Design the arm that tows the moving end of a cable chain beside a travelling slide. Measure from the middle of the slide's side face, at its lower edge: the face is 15 high, ends 130 along and has two M5 threads, 7.5 up, at 70 and 100 along. The chain's end link sits on the arm with its underside 25 above the datum and its centreline 62.5 out. The link is 95 wide. Its two M4 inserts lie 28 apart across the chain, 152 along. A connector passes below, with its top 30 under the datum. The chain and its cables put about 20 N of weight and, when the slide accelerates, 50 N of pull along the travel on the arm. It works in a dry hall, and 24 are needed each year.

A shelf sticking out from a vertical face is a natural sheet part, so I cut it by laser from 3 mm 5052 and fold it. A foot, 115 wide, has two 5.5 mm holes. 70 of its width lie against the slide's face, and the other 45 stand out past the slide's end, where the link sits. The platform leaves it at the top, level with the link's underside, and reaches 121 out, past the chain's outer edge.

A flat sheet would flutter under the chain, so both edges of the platform are folded down to flanges 21 deep. They start 10 mm away from the slide and end 4 mm above the datum, well clear of the connector.

The 20 N of weight bend the foot's fold with 20 x 62.5 = 1,250 N mm. Only the 70 mm that lie against the slide can pass this on, and over 70 x 3 mm that is about 12 MPa, which 5052 bears easily. The 50 N pull loads the two screws, 30 apart, with about 100 N each.

CAD program (FreeCAD, mm):

```python
"""Chain arm. The brief's datum lies at (-95, 0, 112); out from the slide is -x, along is -y, and z points up."""

import FreeCAD as App
import Part
from FreeCAD import Vector

LEFT = Vector(-1, 0, 0)
DOWN = Vector(0, 0, -1)


def both(half, middle=0):
    return (middle - half, middle + half)


def grid(us, vs):
    return [(u, v) for u in us for v in vs]


CLEAR = {3: 3.4, 4: 4.5, 5: 5.5, 6: 6.6, 8: 9}
PLATE = 15
THICK_SHEET = 3
GUIDE_H = 30
TRACK_SEAT_Z = 18
SADDLE_Z = TRACK_SEAT_Z + GUIDE_H
SADDLE_H = 64
TABLE_W = 190
TABLE_Z = SADDLE_Z + SADDLE_H
CHAIN_T = 38
LINK_L = 34
LINK_BOLT = 14
WIDE_R = 50
WIDE_X = -157.5
WIDE_Z = 56
WIDE_MOUTH = -135
TRAY_X = -216
CHAIN_ARM_Y, CHAIN_ARM_BOLTS = (-185, -50), (-100, -70)


def on_x(x, points):
    return [Vector(x, u, v) for u, v in points]


def on_y(y, points):
    return [Vector(u, y, v) for u, v in points]


def on_z(z, points):
    return [Vector(u, v, z) for u, v in points]


def drilled(shape, points, way, d, depth):
    return shape.cut([Part.makeCylinder(d / 2, depth, p, way) for p in points])


def folded(outside, inside, t, along):
    """Sheet folded at right angles between its outside and inside lines, inside radius t, extruded along a vector."""
    points = outside + inside[::-1]
    sheet = Part.Face(Part.makePolygon(points + points[:1])).extrude(along)
    for line, radius in ((outside, 2 * t), (inside, t)):
        middles = [p + along * 0.5 for p in line[1:-1]]
        bends = [e for e in sheet.Edges if any((e.CenterOfMass - m).Length < 1e-3 for m in middles)]
        sheet = sheet.makeFillet(radius, bends)
    return sheet


WIDE_LINK_BOLTS = grid(both(LINK_BOLT, WIDE_X), (WIDE_MOUTH - LINK_L / 2,))
CHAIN_ARM_Z = WIDE_Z + 2 * WIDE_R - CHAIN_T / 2

t, face = THICK_SHEET, -TABLE_W / 2
under, hem, (near, far) = CHAIN_ARM_Z - t, CHAIN_ARM_Z - 21, CHAIN_ARM_Y

tray = folded(
    on_x(TRAY_X, [(near, hem), (near, CHAIN_ARM_Z), (far, CHAIN_ARM_Z), (far, hem)]),
    on_x(TRAY_X, [(near + t, hem), (near + t, under), (far - t, under), (far - t, hem)]),
    t,
    Vector(face - 10 - TRAY_X, 0, 0),
)
bracket = folded(
    on_y(near + 10, [(face, TABLE_Z), (face, CHAIN_ARM_Z), (face - 14, CHAIN_ARM_Z)]),
    on_y(near + 10, [(face - t, TABLE_Z), (face - t, under), (face - 14, under)]),
    t,
    Vector(0, far - near - 20, 0),
)
arm = tray.fuse(bracket).removeSplitter()
arm = drilled(arm, on_x(face, grid(CHAIN_ARM_BOLTS, (TABLE_Z + PLATE / 2,))), LEFT, CLEAR[5], t)
arm = drilled(arm, on_z(CHAIN_ARM_Z, WIDE_LINK_BOLTS), DOWN, CLEAR[4], t)

result = arm
Part.show(result)
```
